We need the cover that closes a ward robot between its broad base and its trunk. Heights are from the top face of the waist plate it hangs from.

- The plate is 290 x 150 mm, with four M4 threads at 260 x 44 mm.
- Posts, bracket feet and screw heads on the plate fill 210 x 110 mm round the middle and must pass through.
- The base cover's flat top lies 217 mm below. It has an upstand 264 x 228 mm and 12 mm high, which the cover must surround. Don't rest on the base; leave a gap of 4 mm at most.
- A belt cover lies on top, held by the same screws. Its skirt reaches 27 mm below the plate and is 342 x 294 mm inside.

It carries only a leaning hand and daily disinfectant wipes. Sixty a year; tooling money is short.

The cover is large, thin and barely loaded, and 60 a year will not pay for an injection mould. I vacuum form it from 6 mm ABS over a raised tool, rout the openings and paint it. A tool this tall about doubles the sheet's area, so the wall ends near the 3 mm drawn. The hot sheet is blown into a bubble before the tool rises, so that the top thins as well as the sides. The tool sets the inside, so a thicker wall grows outward, and at the belt's lower edge the body is 340 mm wide in a skirt of 342: 1 mm a side. I measure the wall there on the first piece, and blow a higher bubble if it comes near 4 mm.

The tool must release, so the body narrows upward all the way, from 400 mm wide near the foot to 332 at the top, with about 5° or more of taper. A crease in front and behind divides it into two lobes and stiffens the broad faces.

The flat top lies on the plate and takes the screws through four 4.5 mm holes. Its 228 x 130 mm opening clears the posts and feet. The foot flares outward, which stiffens the free edge, and ends 1.5 mm above the base, so small errors in trimming do not make it bear there. At the crease the inside still clears the upstand.

CAD program (CadQuery, mm):

```python
"""Waist. Its z is measured from the floor: the top face of the waist plate lies at z = 595."""

import math
import cadquery as cq

WALL = 3
CLEAR = {3: 3.4, 4: 4.5, 5: 5.5, 6: 6.6, 8: 8.4, 10: 10.5}  # screw: its clearance hole
BASE_TOP = 378
WAIST_TOP, CREASE, CREASE_W, WAIST_FULL, WAIST_EDGE = 598, 20, 26, 2.4, 6
WAIST_BLEND, WAIST_BLEND_H = 10, 8  # it flares into the base
WAIST_GAP = 1.5  # it hangs from the waist plate, and its trimmed foot stays clear of the base cover
WAIST_ROWS = [(BASE_TOP + WAIST_GAP + WAIST_BLEND_H, 200, 142), (465, 186, 135), (540, 174, 128), (WAIST_TOP, 166, 123)]
WAIST_OPENING = (228, 130, 20)
BELT_SCREWS = (260, 44)
Y = cq.Vector(0, 1, 0)
Z = cq.Vector(0, 0, 1)


def oval(z, a, b, full, crease=0.0, inset=0.0):
    """A level outline, fuller than an ellipse, with a crease in front and behind."""
    def point(angle):
        c, s = math.cos(math.radians(angle)), math.sin(math.radians(angle))
        r = (abs(c / a) ** full + abs(s / b) ** full) ** (-1 / full)
        return cq.Vector(r * c, s * (r - crease * math.exp(-math.hypot(r * c, 8) / CREASE_W)), z)
    points = [point(k) + Z.cross((point(k + 0.5) - point(k - 0.5)).normalized()) * inset for k in range(0, 181, 4)]
    ahead = Y * (points[1] - points[0]).Length
    half = cq.Edge.makeSpline(points, tangents=[ahead, ahead * -1], parameters=list(range(len(points))), scale=False)
    return cq.Wire.assembleEdges([half, half.rotate(cq.Vector(0, 0, 0), Z, 180)])


def waist_body(wall):
    """The waist's outside, or what lies a wall's thickness within it."""
    def section(end, near, shift, inset):
        return oval(*[e + (n - e) * shift / (near[0] - end[0]) for e, n in zip(end, near)], WAIST_FULL, CREASE, inset)
    rows = [oval(*row, WAIST_FULL, CREASE, wall) for row in WAIST_ROWS[:-1]]
    top = section(WAIST_ROWS[-1], WAIST_ROWS[-2], -wall, wall)
    body = cq.Workplane(obj=cq.Solid.makeLoft([*rows, top])).edges(">Z").fillet(WAIST_EDGE - wall)
    r, sweep = WAIST_BLEND + wall, math.asin(WAIST_BLEND_H / WAIST_BLEND)
    flare = [(-r * math.sin(sweep * k / 4), r * math.cos(sweep * k / 4) - WAIST_BLEND) for k in range(4, -1, -1)]
    return body.union(cq.Workplane(obj=cq.Solid.makeLoft([section(*WAIST_ROWS[:2], *step) for step in flare])))


def waist_openings():
    length, width, radius = WAIST_OPENING
    plane = cq.Workplane("XY", origin=(0, 0, WAIST_TOP - 2 * WALL))
    opening = plane.rect(length, width).extrude(4 * WALL).edges("|Z").fillet(radius)
    screws = plane.rarray(*BELT_SCREWS, 2, 2).circle(CLEAR[4] / 2).extrude(4 * WALL)
    return opening.union(screws)


waist = waist_body(0).cut(waist_body(WALL)).cut(waist_openings())

result = waist
```
